- Turns the lead screw that feeds a drill head up and down.
- Driven by a brass gear, module 0.5, 28 teeth, 3 mm face, 11 mm from the screw's axis. Its teeth run from 4 to 7 mm above the thrust bearing.
- Screw end: 2.98 mm, with a flat 1.2 mm from its axis.
- Below: a thrust ball bearing with a turning washer 7.8 mm across. Above: an M3 nut, 2.4 mm high, which sets the bearing's play through this gear.
- Torque: 26 N mm, 52 peak, at 600 rpm. Thrust through the gear: up to 100 N.
- Room: a lid's wall 5 mm from the screw's axis, and its roof 10.5 mm above the bearing.
- Closed in, lightly greased. Number a year: 3.

The centre distance and the mating gear leave one choice: 2 × 11 / 0.5 − 28 = 16 teeth. The tips are 9 mm across and clear the lid's wall by 0.5 mm.

At peak the tooth force is 52 / 4 = 13 N, and the root sees about 13 / (3 × 0.5 × 0.3) = 29 MPa. Free-cutting brass is ample and quick to turn and hob.

A 4 mm hub under the 3 mm teeth brings them level with the mating gear. The 7 mm total, with the nut, fits under the roof with about 1 mm left. The hub is 6.5 mm across, just under the 6.75 mm root circle, so the hob runs out over it. It stands on the bearing's washer and passes the thrust on.

An M2 set screw in the hub bears on the flat. The wall is 1.75 mm, over four threads, and a 2 mm long screw ends just below the surface.

The part in CadQuery (millimetres):

```python
"""Screw gear."""

import math
import cadquery as cq

FEED_MODULE = 0.5
SCREW_TEETH = 16
FEED_GEAR_FACE = 3
FEED_GEAR_L = 7
MICRO_SHAFT_D = 3


def polar(r, degrees):
    return r * math.cos(math.radians(degrees)), r * math.sin(math.radians(degrees))


def gear(module, teeth, backlash, face):
    """Involute teeth of 20 degrees, the first on +x."""
    pitch, pressure = module * teeth / 2, math.radians(20)
    base, tip, root = pitch * math.cos(pressure), pitch + module, pitch - 1.25 * module
    involute = lambda a: math.tan(a) - a
    half = lambda r: math.degrees((math.pi * module / 2 - backlash) / 2 / pitch + involute(pressure) - involute(math.acos(min(base / r, 1))))
    low = max(base, root)
    middle = (low + tip) / 2
    outline = cq.Workplane("XY").moveTo(*polar(low, -half(low)))
    for k in range(teeth):
        turn = 360 * k / teeth
        if k > 0:
            outline = outline.lineTo(*polar(root, turn - half(low)))
            if low > root:
                outline = outline.lineTo(*polar(low, turn - half(low)))
        outline = (
            outline
            .threePointArc(polar(middle, turn - half(middle)), polar(tip, turn - half(tip)))
            .lineTo(*polar(tip, turn + half(tip)))
            .threePointArc(polar(middle, turn + half(middle)), polar(low, turn + half(low)))
        )
        if low > root:
            outline = outline.lineTo(*polar(root, turn + half(low)))
    if low > root:
        outline = outline.lineTo(*polar(root, -half(low)))
    return outline.close().extrude(face)


def screwed_gear(module, teeth, face, hub_d, hub, bore, screw):
    """A spur gear on a hub, with a set screw on +x that bears on its shaft's flat."""
    teeth_part = gear(module, teeth, module / 10, face).translate((0, 0, hub))
    shaft_hole = cq.Workplane("XY").circle(bore / 2).extrude(hub + face)
    screw_hole = cq.Workplane("YZ").center(0, hub / 2).circle(screw / 2).extrude(hub_d / 2)
    return (
        cq.Workplane("XY")
        .circle(hub_d / 2)
        .extrude(hub)
        .union(teeth_part)
        .cut(shaft_hole)
        .cut(screw_hole)
    )


result = screwed_gear(FEED_MODULE, SCREW_TEETH, FEED_GEAR_FACE, 6.5, FEED_GEAR_L - FEED_GEAR_FACE, MICRO_SHAFT_D, 2)
```
